- Holds one standard servo in a robot joint and ties it to the next limb piece.
- Servo: case 40.4 x 20 mm; four M3 ear screws on 49.5 x 10 mm; output 10.1 mm from the case's middle. It must fit with the output at either end.
- Datums: the output axis, and plane E under the ears.
- Idler: an M3 stud in line with the output; its shim seats 33 mm behind E. A neighbour may also bolt there, with four M3 on a 14 mm circle round either axis position.
- Limb pieces bolt to a face 14.5 mm from the axis, with an 8 mm hole and four M3 on 14 mm: at both axis positions, 9 mm behind E, and at the middle, 19.5 mm behind E.
- A sole has countersunk M3 screws 24.75 mm each side of the middle, 9 and 19 mm behind E.
- A bracket's web passes the output end, 30 mm from the axis.
- Load: 2.0 N m about the axis. 4,800 a year.

Three faces are needed: one under the ears, one for the idler and one for the limb. One blank of 2 mm 5052-H32 gives all three, as a base with a wall behind and two tabs in front. It is laser-cut and bent, the tabs first and then the wall with a gooseneck punch. Three M3 holes lie too near the wall's bend to be cut in the blank: the base's nearest one ends 0.9 mm from it and the wall's lowest two 1.9 mm, less than the sheet's thickness. Bending would pull them out of round, so they are left out of the blank and drilled 3.2 mm afterwards, from outside, where nothing is in the drill's way. This takes two drill jigs, one pinned in the base's 8 mm holes and one in the wall's 4.2 mm holes. The model shows the finished piece with all its holes, and its heading lists the three that the blank's drawing omits.

The tabs stand 41 mm apart, 0.3 mm clear of the case on each side. Stall torque puts 2000 / 49.5 = 40 N on each, in the tab's own plane. That bends the tab's 8.5 mm wide root, 4.5 mm behind its middle plane: 40 x 4.5 / (8.5 x 2² / 6) = 32 MPa. Slots 2 mm wide free the tab bends from the base between them.

Everything is symmetrical about the middle, so one piece serves both hands. The wall has a 4.2 mm hole at each axis position for a clinch nut, which takes the stud.

The sole's holes are 4 mm, because the countersunk heads already locate the screws. At 58 mm overall, the output end sweeps 23.8 mm and clears the passing web.

The model, in CadQuery:

```python
"""Cradle. Base on z = 0; the wall behind the servo and the two tabs for its ears stand up.
y runs from the back of the wall toward the output: plane E is y = 33, and the output axis lies at x = 10.1 or -10.1, z = 14.5.
Three M3 holes are left out of the blank and drilled after bending: the base's at x = 0, y = 6.5, and the wall's at x = 10.1 and -10.1, z = 7.5."""

import cadquery as cq

T, BEND_R = 2, 2
PILOT, PATTERN_R, M3_HOLE = 8, 7, 3.2
OFFSET = 10.1  # output from the middle of the case
EAR_X, EAR_Y = 24.75, 5
EARS = [(x - OFFSET, y) for x in (-EAR_X, EAR_X) for y in (-EAR_Y, EAR_Y)]
CRADLE_L, CRADLE_D, CRADLE_H = 58, 37, 25.5
WALL_L, TAB_GAP, TAB_Y, TAB_H, WING_Y = 42, 41, 33, 24, 7.5
RELIEF_W, RELIEF_Y = 2, 27.5
AXIS_H = 14.5  # servo's axis above the underside of the base
MID_Y = 24  # the two side patterns: 9 behind plane E
THIRD = 10.5  # the middle pattern lies so much nearer the wall
THIRD_Y = MID_Y - THIRD
WING_HOLE = 4
WINGS = [(x, y) for x in (-EAR_X, EAR_X) for y in (MID_Y - 10, MID_Y)]
CLINCH_HOLE = 4.2

corner = BEND_R + T


def pattern(plane, x, y, depth, centre=PILOT):
    """The bolt pattern: a centre hole and four M3 holes on a 14 mm circle."""
    return (
        cq.Workplane(plane)
        .center(x, y)
        .circle(centre / 2)
        .polarArray(PATTERN_R, 0, 360, 4)
        .circle(M3_HOLE / 2)
        .extrude(depth)
    )


def bent_section(plane, width, height):
    """Section of an angle: its outside lies on v = 0 and its first leg on u = 0."""
    return (
        cq.Workplane(plane)
        .moveTo(corner, 0)
        .lineTo(width, 0)
        .lineTo(width, T)
        .lineTo(corner, T)
        .tangentArcPoint((T, corner), relative=False)
        .lineTo(T, height)
        .lineTo(0, height)
        .lineTo(0, corner)
        .tangentArcPoint((corner, 0), relative=False)
        .close()
    )


cradle = (
    cq.Workplane("XY")
    .polyline([
        (-CRADLE_L / 2, WING_Y),
        (-WALL_L / 2, WING_Y),
        (-WALL_L / 2, corner),
        (WALL_L / 2, corner),
        (WALL_L / 2, WING_Y),
        (CRADLE_L / 2, WING_Y),
        (CRADLE_L / 2, TAB_Y - corner),
        (TAB_GAP / 2 - RELIEF_W, TAB_Y - corner),
        (TAB_GAP / 2 - RELIEF_W, CRADLE_D),
        (-TAB_GAP / 2 + RELIEF_W, CRADLE_D),
        (-TAB_GAP / 2 + RELIEF_W, TAB_Y - corner),
        (-CRADLE_L / 2, TAB_Y - corner),
    ])
    .close()
    .extrude(T)
    .edges("|Z")
    .filter(
        lambda e: e.Center().y > CRADLE_D - 1
        or (abs(e.Center().x) > CRADLE_L / 2 - 1 and e.Center().y < WING_Y + 1)
    )
    .fillet(3)
)

# bend reliefs
cradle = cradle.cut(
    cq.Workplane("XY")
    .pushPoints([(s * (TAB_GAP - RELIEF_W) / 2, RELIEF_Y + 3) for s in (-1, 1)])
    .slot2D(6, RELIEF_W, 90)
    .extrude(T)
)
for x, y in [(-OFFSET, MID_Y), (OFFSET, MID_Y), (0, THIRD_Y)]:
    cradle = cradle.cut(pattern("XY", x, y, T))
cradle = cradle.cut(cq.Workplane("XY").pushPoints(WINGS).circle(WING_HOLE / 2).extrude(T))

cradle = cradle.union(bent_section("YZ", corner + 0.5, CRADLE_H).extrude(WALL_L / 2, both=True))
tab_w = (CRADLE_L - TAB_GAP) / 2
for x in (-TAB_GAP / 2, CRADLE_L / 2):
    plane = cq.Plane(origin=(x, TAB_Y, 0), xDir=(0, -1, 0), normal=(-1, 0, 0))
    cradle = cradle.union(bent_section(plane, corner + 0.5, TAB_H).extrude(tab_w))
cradle = cradle.edges("|Y").filter(lambda e: e.Center().z > TAB_H - 1).fillet(2)

for x in (-OFFSET, OFFSET):
    cradle = cradle.cut(pattern("XZ", x, AXIS_H, -T, CLINCH_HOLE))  # either centre takes the idler's clinch nut
cradle = cradle.cut(
    cq.Workplane("XZ", origin=(0, TAB_Y, 0))
    .pushPoints([(x + OFFSET, AXIS_H + y) for x, y in EARS])
    .circle(M3_HOLE / 2)  # standard servo, 49.5 x 10
    .extrude(T)
)

result = cradle
```
